Driven wheel of a classroom robot car, 100,000 a year.

- Datum: the tyre's middle plane on the axle, + outward.
- Shaft: plastic, ends at +2.5. Its flats begin at -4.8, 3.7 mm apart there, on a 5.35 mm round; both taper by 0.6 degrees a side toward the end.
- A 1.7 x 6 mm tapping screw with a 4 mm head enters the shaft's end and needs at least 4 mm of thread.
- Tyre: a silicone ring with rounded edges, 3 mm wide, 32.8 mm inside and 40 mm outside.
- The gearbox's face is at -5.6. A 4 mm boss on it reaches -3.6, 11.25 mm from the axle.
- The wheel turns in a 6 mm wide slot, in a board 12.25 mm above the axle.
- Load: 0.035 N m with the wheel held, and about 0.6 N of weight.

The flats must carry the torque and the tyre must stay on, so the shape starts from those two fits. It is an ABS injection moulding.

- **Hub:** the socket is 7 mm deep and 0.03 mm tight on the shaft's round and flats, with the same draft as the shaft. The screw only has to keep the wheel on. Its head rests on a 1.2 mm floor, which leaves 4.8 mm of thread in the shaft. The hub starts at -4.5, 1.1 mm clear of the gearbox.
- **Rim:** 36 mm across and 4 mm wide, so it has 1 mm on each side in the slot. Its back, at -2, passes the gearbox's boss by 1.6 mm.
- **Groove:** round, with its floor at 34 mm. The tyre's 32.8 mm bore is stretched by 3.7% and grips. Two slides in the mould form it.
- **Disc:** a 1.6 mm web stiffened by four ribs, 1.2 mm thick. Eight bosses with 1.8 mm holes sit on the ribs.

The part in CadQuery (millimetres):

```python
"""Wheel."""

from math import cos, radians, sin, sqrt, tan
import cadquery as cq

DRAFT = 1
FINE_DRAFT = 0.6
LEAD_IN = 0.3
TRACK = 76
DRIVE_X = 23
BOX_HALF = 9.4
BOX_WALL = 1.5
BOX_FLOOR = BOX_HALF - BOX_WALL
END_PLAY = 0.1
IDLER_FOOT = -0.7
COLLAR_TOP = BOX_FLOOR - END_PLAY
SHAFT_D, SHAFT_FLATS, SHAFT_HALF, FLATS_FROM = 5.4, 3.7, 17.5, 10.2  # the TT gearmotor's shaft
WHEEL_D, WHEEL_W, RIM_IN_D, WEB_T, RIM_BLEND = 36, 4, 30.5, 1.6, 0.6
TYRE_D, TYRE_CORD = 40, 3
HUB_D, HUB_IN, HUB_OUT, HUB_HOLE = 7.8, -4.5, 3.7, 2
HUB_GRIP = 0.03  # a push fit on the shaft's round and flats
HUB_FLOOR = DRIVE_X + SHAFT_HALF - TRACK / 2
RIBS, RIB_W = 4, 1.2
STUD_RADII, STUD_D, STUD_TOP, STUD_HOLE = (5, 9.3), 3.8, 3.2, 1.8


def polar(r, angle):
    return r * cos(radians(angle)), r * sin(radians(angle))


def lean(height, angle=FINE_DRAFT):
    return height * tan(radians(angle))


def flatted(d, flats, z):
    """A round section with two flats, which face along the plane's y."""
    r, y = d / 2, flats / 2
    x = sqrt(r**2 - y**2)
    return (
        cq.Workplane("XY", origin=(0, 0, z))
        .moveTo(-x, -y)
        .lineTo(x, -y)
        .threePointArc((r, 0), (x, y))
        .lineTo(-x, y)
        .threePointArc((-r, 0), (-x, -y))
        .close()
    )


def shaft_r(z):
    """The shaft's radius at z, which counts from the gearbox's middle, 15 mm inward of the tyre's, as do SHAFT_HALF and FLATS_FROM.

    The shaft is parallel from -0.7 to 7.8, and drafted toward both ends.
    """
    return SHAFT_D / 2 - lean(max(IDLER_FOOT - z, z - COLLAR_TOP, 0))


def hub_bore():
    """The socket for the flatted end of the TT gearmotor's shaft."""
    depth = HUB_FLOOR - HUB_IN
    d = 2 * shaft_r(SHAFT_HALF - depth) - HUB_GRIP
    flats = SHAFT_FLATS - 2 * lean(SHAFT_HALF - depth - FLATS_FROM) - HUB_GRIP
    socket = flatted(d, flats, HUB_IN).extrude(depth, taper=FINE_DRAFT)
    mouth = flatted(d + 2 * LEAD_IN, flats + 2 * LEAD_IN, HUB_IN).extrude(2 * LEAD_IN, taper=45)
    return socket.union(mouth)


def make_wheel():
    web = WEB_T - WHEEL_W / 2
    disc = (
        cq.Workplane("XZ")
        .polyline([
            (0, HUB_IN),
            (HUB_D / 2, HUB_IN),
            (HUB_D / 2 + lean(-HUB_IN - WHEEL_W / 2, DRAFT), -WHEEL_W / 2),
            (WHEEL_D / 2, -WHEEL_W / 2),
            (WHEEL_D / 2, WHEEL_W / 2),
            (RIM_IN_D / 2 + LEAD_IN, WHEEL_W / 2),
            (RIM_IN_D / 2, web),
            (HUB_D / 2 + lean(HUB_OUT - web, DRAFT), web),
            (HUB_D / 2, HUB_OUT),
            (0, HUB_OUT),
        ])
        .close()
        .revolve(360, (0, 0, 0), (0, 1, 0))
        .edges()
        .filter(lambda edge: edge.geomType() == "CIRCLE" and abs(2 * edge.radius() - RIM_IN_D) < 1)
        .fillet(RIM_BLEND)
    )
    tyre = (
        cq.Workplane("XZ")
        .moveTo((TYRE_D - TYRE_CORD) / 2, 0)
        .circle(TYRE_CORD / 2)
        .revolve(360, (0, 0, 0), (0, 1, 0))
    )
    ribs = (
        cq.Workplane("XY", origin=(0, 0, web))
        .polarArray(HUB_D / 2 - 1, 0, 360, RIBS)
        .rect((RIM_IN_D - HUB_D) / 2 + 2, RIB_W, centered=(False, True))
        .extrude(WHEEL_W / 2 - web, taper=DRAFT)
    )

    places = [polar(r, 360 * k / RIBS) for r in STUD_RADII for k in range(RIBS)]
    stud = cq.Solid.makeCone(STUD_D / 2 + lean(STUD_TOP - web, DRAFT), STUD_D / 2, STUD_TOP - web)
    studs = (
        cq.Workplane("XY", origin=(0, 0, web))
        .pushPoints(places)
        .eachpoint(lambda loc: stud.moved(loc), useLocalCoordinates=True)
    )
    core = cq.Solid.makeCone(STUD_HOLE / 2, STUD_HOLE / 2 + lean(HUB_OUT + WHEEL_W / 2), HUB_OUT + WHEEL_W / 2)
    cores = (
        cq.Workplane("XY", origin=(0, 0, -WHEEL_W / 2))
        .pushPoints(places)
        .eachpoint(lambda loc: core.moved(loc), useLocalCoordinates=True)
    )

    return (
        disc.cut(tyre)
        .union(ribs)
        .union(studs)
        .cut(cores)
        .cut(hub_bore())
        .faces(">Z")
        .workplane(origin=(0, 0, 0))
        .hole(HUB_HOLE)
    )


result = make_wheel()
```
